We need the toothed part that a knob's gear walks along to move a microscope stage fore and aft. It goes on the vertical side face of a 9 mm thick aluminium plate, which has two M2.5 tapped holes 40 mm apart, 4 mm above the plate's underside. Take the point midway between them as datum.

The gear is nylon with 30% glass fibre, 24 teeth, module 0.5, 20 degrees, on a vertical axis 10 mm out from the face. It travels from 12.6 mm on one side of the datum to 12.4 mm on the other, and its teeth reach from 0.5 mm below the plate's underside to 7.5 mm above it. A pupil forcing the knob at its end puts 50 N on the teeth. Motion should feel smooth, with little play. Yearly need: 20,000.

The gear's pitch radius is 6 mm, so the pitch line lies 4 mm from the plate. With a 0.5 mm tooth above it the bar is 4.5 mm thick. I make it 8 mm wide, centred on the holes, which keeps it within the plate's 9 mm and gives 7.5 mm of contact. At 50 N the rack's teeth see about 30 MPa at the root, and the gear's thinner ones about 40 MPa.

Brass suits that, and it cuts cleanly. The glass in the gear can scratch it, but the knob is turned slowly by hand and under a light load, so with grease on the teeth the wear is small. The bar is sawn from flat stock, toothed and drilled, with no other shaping.

There are 21 gaps, the outer ones 15.7 mm from the middle. The gear's tips dip below the rack's tops for 3.4 mm either side of its axis, so at the end of travel they reach 16.0 mm, just inside the last gap. The countersinks for the M2.5 screws begin at 17.2 mm, clear of the teeth, and sink the heads out of the gear's way. That makes the bar 47 mm long. The gaps are cut slightly wide for backlash.

The part in CadQuery (millimetres):

```python
"""Rack. The origin is the datum, on the plate's face; x runs along the bar and z points out from the plate."""

from math import pi, radians, tan
import cadquery as cq

MODULE = 0.5
BACKLASH = 0.025
PITCH = pi * MODULE
RACK_L = 47
RACK_W = 8
RACK_T = 4.5
RACK_GAPS = 21
RACK_HOLE_X = 20
BACK = (1, 0, 0)
NEAR = (0, -1, 0)


def slope(angle):
    return tan(radians(angle))


def rack_teeth(body, plane, gaps):
    """Cuts tooth gaps along a plane's x axis, which is the pitch line; the teeth point to its y."""
    low, high = -1.25 * MODULE, 1.2 * MODULE
    bottom, top = [PITCH / 4 + BACKLASH / 2 + v * slope(20) for v in (low, high)]
    cutter = cq.Workplane(plane)
    for k in gaps:
        x = k * PITCH
        cutter = cutter.polyline([(x - bottom, low), (x + bottom, low), (x + top, high), (x - top, high)]).close()
    return body.cut(cutter.extrude(20, both=True))


RACK_LINE, RACK_GAP_LIST = cq.Plane((0, 0, RACK_T - MODULE), BACK, NEAR), range(-(RACK_GAPS // 2), RACK_GAPS // 2 + 1)

part = cq.Workplane("XY").box(RACK_L, RACK_W, RACK_T, centered=(True, True, False))
part = rack_teeth(part, RACK_LINE, RACK_GAP_LIST)
part = (
    part.copyWorkplane(cq.Workplane("XY", origin=(0, 0, RACK_T)))
    .pushPoints([(-RACK_HOLE_X, 0), (RACK_HOLE_X, 0)])
    .cskHole(2.9, 5.6, 90)
)

result = part
```
